When a 300 kg underwater vehicle hangs from a crane, this piece passes the pull of one lifting post to the frame. It lies on two 25 mm square rails whose middles are 190 mm apart. Each rail has two M8 threads in its top, 13 mm either side of the post's line. The post stands midway between the rails on a 36 mm collar, and its M16 thread runs down to a nut below. Design for the whole weight on one post with a snatch of two, 5.9 kN upward. Nothing may stand above its top beside the post, and it lives in sea water, on a frame that zinc anodes protect. Six a year.

This is a short beam, held at its ends and pulled up in the middle. A length of 50 × 20 mm aluminium 6061-T6 flat bar does it, sawn to 215 mm so that it ends flush with the rails' outer faces, then drilled and anodised. Its underside is masked from the anodising where it lies on the rails, and bedded there in conductive jointing paste, so that the anodes protect the bar too.

The weakest section is at the middle, where the 17 mm hole for the post leaves 33 mm of width. Each side carries 2.94 kN at 95 mm, or 280 N m. Over 33 × 20²/6 = 2,200 mm³ that is 127 MPa, against about 240 MPa yield. A bar of 12 mm would see 350 MPa and bend.

Four countersunk M8 screws hold it down, each with about 1.5 kN. Their heads sink into the bar and leave the top flat. The 50 mm width covers the screws' 26 mm spacing and leaves 12 mm from each screw's centre to the edge.

The model, in build123d:

```python
"""Lifting beam."""

from collections import namedtuple
from build123d import *

Z = Vector(0, 0, 1)
SIDES = (-1, 1)
CLEAR = {3: 3.4, 4: 4.5, 5: 5.5, 6: 6.6, 8: 9, 10: 11, 12: 13.5, 16: 17}  # ISO 273
SUNK_HEAD = 2.24  # ISO 10642, in diameters
Bore = namedtuple("Bore", "at along d depth tap pitch thread sink flat", defaults=(0, 0, 0, 0, False))


def passing(at, along, screw, depth, sunk=False):
    """A clearance hole through depth."""
    return Bore(Vector(at), along, CLEAR[screw], depth + 1, sink=round(SUNK_HEAD * screw, 2) * sunk)


RAIL, RAIL_X = 25, 95
BEAM_W, BEAM_T, BEAM_PITCH = 50, 20, 26
SPAN = 2 * RAIL_X + RAIL
BEAM_SCREWS = [passing((s * RAIL_X, t * BEAM_PITCH / 2, BEAM_T), -Z, 8, BEAM_T, sunk=True) for s in SIDES for t in SIDES]
BEAM_HOLES = [*BEAM_SCREWS, passing((0, 0, BEAM_T), -Z, 16, BEAM_T)]


def outline(points, plane=Plane.XY, corners=0):
    """A closed sketch; a third number is the radius of a clockwise arc that ends at its point."""
    with BuildSketch(plane) as sketch:
        with BuildLine():
            for a, b in zip(points, [*points[1:], points[0]]):
                RadiusArc(a[:2], b[:2], b[2]) if len(b) == 3 else Line(a[:2], b)
        make_face()
        if corners:
            fillet(sketch.vertices(), corners)
    return sketch.sketch


def drill(holes):
    tools = []
    for h in holes:
        r = h.d / 2
        wall = h.tap / 2 or r
        mouth = [(h.sink / 2, 0), (wall, h.sink / 2 - wall)] if h.sink else [(wall, 0)]
        if h.tap:
            mouth += [(wall, h.thread), (r, h.thread)]
        shape = outline([(0, 0), *mouth, (r, h.depth), (0, h.depth + (0 if h.flat else 0.6 * r))], Plane.XZ)
        tools.append(Plane(h.at, z_dir=h.along) * Solid.revolve(shape.face(), 360, Axis.Z))
    if tools:
        add(tools, mode=Mode.SUBTRACT)


def slab(x, y, z, mode=Mode.ADD):
    """A box between pairs of coordinates."""
    with Locations((x[0], y[0], z[0])):
        Box(x[1] - x[0], y[1] - y[0], z[1] - z[0], align=(Align.MIN,) * 3, mode=mode)


def centred(size):
    return -size / 2, size / 2


x = centred(SPAN)
y = centred(BEAM_W)
z = (0, BEAM_T)
holes = BEAM_HOLES

with BuildPart() as piece:
    slab(x, y, z)
    drill(holes)

result = piece.part
```
